- Closes a window in the service door of a lab machine from behind, for good, so that a shallow recess shows in front.
- Datum: the window's centre, seen from inside, with the hinges on the positive x side.
- The door is 3 mm aluminium sheet. Its window is 153 wide and 90 high, with 6 mm corners.
- Two hinge nuts stand behind the door, their nearest edges at x = 87.
- An earth stud's flange reaches up to y = -57.5.
- Behind the door, 27 mm is free.
- Load: the push of a hand. Door and panel are painted together.
- Needed: 60 a year.

A flat plate lapped behind the window is all this takes. It is laser-cut from 2 mm 5052, which welds to the aluminium door and takes the same paint. The door's own 3 mm gives the recess its depth, so nothing has to be folded or pressed.

The plate measures 167 by 104 mm, which is 7 mm of lap on every side. That is wide enough to weld from behind, out of sight, and to place by eye without a gap showing. It is also about as much as the neighbours allow: the edge stays just over 3 mm from the hinge nuts and 5.5 mm from the earth stud's flange. The corners have the window's 6 mm radius.

The model, in FreeCAD:

```python
"""Service panel. The brief's x and y are y and z here, with the window's centre at y = 74, z = 264; x counts inward from the back of the door."""

import FreeCAD as App
import Part
from FreeCAD import Vector

SKIN = 2
SERVICE_WINDOW_AT, SERVICE_WINDOW = (74, 264), (153, 90)


def service_window(grown, thickness):
    width, height = (size + 2 * grown for size in SERVICE_WINDOW)
    y, z = SERVICE_WINDOW_AT
    box = Part.makeBox(thickness, width, height, Vector(0, y - width / 2, z - height / 2))
    corners = [e for e in box.Edges if e.BoundBox.XLength > thickness / 2]
    return box.makeFillet(6, corners)


panel = service_window(7, SKIN)

result = panel
Part.show(result)
```
